An electrolysis cell for pool water has a stack of plates between two outer electrodes, which are always at the same potential. Design those electrodes and their connection.

Datum: the axis of the connecting stud, at the flat end of the lid boss against which the connection is clamped. The electrodes stand in grooves 1.15 mm wide, 14 mm to either side of the stud. Top and bottom of the grooves are 3.9 and 50.5 mm below the datum. The stack's middle is 20 mm upstream of the stud; the plates between the electrodes are 70 mm long and 46 mm high, and should overhang them at the ends to keep stray current down.

The connection passes through a pocket 16.6 mm along the flow and 30.6 mm across, later filled with resin. The stud has a 5 mm shank and is welded on from below.

Each side carries 1.4 A. Polarity changes every few hours, in salt water with free chlorine. We build 20,000 cells a year.

Both electrodes share one potential, so they are one piece: two plates joined by a strap, stamped from one blank and folded into a U. One stud and one seal then serve both.

Titanium grade 2 survives chlorine, but only with an oxide coat will it pass current in both directions. The coat goes on after the stud is welded.

The sheet is 0.91 mm, which slides in a 1.15 mm groove. Each plate is 66 x 46 mm, so its neighbours overhang it by 2 mm at each end. Corners have a 2 mm radius.

The strap is 14 mm wide, which leaves 1.3 mm of resin at each side in the pocket. Each half of it carries 1.4 A, at the stud's hole over (14 - 5.1) x 0.91 = 8.1 mm², a light load even for titanium. The bends have a 2 mm inside radius, over twice the thickness, and 1 mm fillets ease the strap's roots. A 5.1 mm hole in its middle locates the stud's shank for welding.

The model, in CadQuery:

```python
"""Outer plate. Both outer electrodes, folded from one blank, so that they share a stud.

The datum, on the stud's axis at the flat end of the lid boss, lies at (20, 0, -54.5). Water flows toward +x, and z points up.
"""

import cadquery as cq

PLAY = 0.3  # between mouldings
LID_Z = -52
PLATES, PLATE_PITCH, PLATE_T = 9, 3.5, 0.91  # at 2,700 ppm and 25 C a gap takes 4.7 V
TERMINAL_L = 66
PLATE_H = 46
PLATE_R = 2
PLATE_YS = [(k - PLATES // 2) * PLATE_PITCH for k in range(PLATES)]
OUTER_Y = PLATE_YS[-1]
CARRIER_Z = -105
CARRIER_T = 2.5
PLATE_Z = CARRIER_Z + PLAY + PLATE_H  # the plates' upper edge
TAB_Z = LID_Z - CARRIER_T
TAB_X = 20
TAB_W = 14
TAB_BEND = 2
TAB_ROOT = 1
SHANK_D = 5


def plate(length):
    return (
        cq.Workplane("XY", origin=(0, 0, PLATE_Z - PLATE_H / 2))
        .box(length, PLATE_T, PLATE_H)
        .edges("|Y")
        .fillet(PLATE_R)
    )


def tabbed_plate(x, length):
    """A terminal plate whose tab, at x, is bent toward +y."""
    t = PLATE_T
    tab = (
        cq.Workplane("YZ", origin=(x, 0, 0))
        .polyline([(-t / 2, PLATE_Z), (t / 2, PLATE_Z), (t / 2, TAB_Z - t), (length, TAB_Z - t), (length, TAB_Z), (-t / 2, TAB_Z)])
        .close()
        .extrude(TAB_W / 2, both=True)
    )
    tab = tab.edges("|X").edges(cq.selectors.NearestToPointSelector((x, t / 2, TAB_Z - t))).fillet(TAB_BEND)
    tab = tab.edges("|X").edges(cq.selectors.NearestToPointSelector((x, -t / 2, TAB_Z))).fillet(TAB_BEND + t)
    roots = cq.selectors.BoxSelector(
        (x - TAB_W / 2 - 0.1, -t, PLATE_Z - 0.1),
        (x + TAB_W / 2 + 0.1, t, PLATE_Z + 0.1),
    )
    return plate(TERMINAL_L).union(tab).edges("|Y").edges(roots).fillet(TAB_ROOT)


stud_hole = cq.Workplane("XY", origin=(TAB_X, 0, TAB_Z)).circle(SHANK_D / 2 + 0.05).extrude(-PLATE_T)

result = (
    tabbed_plate(TAB_X, OUTER_Y)
    .translate((0, -OUTER_Y, 0))
    .mirror("XZ", union=True)
    .cut(stud_hole)
)
```
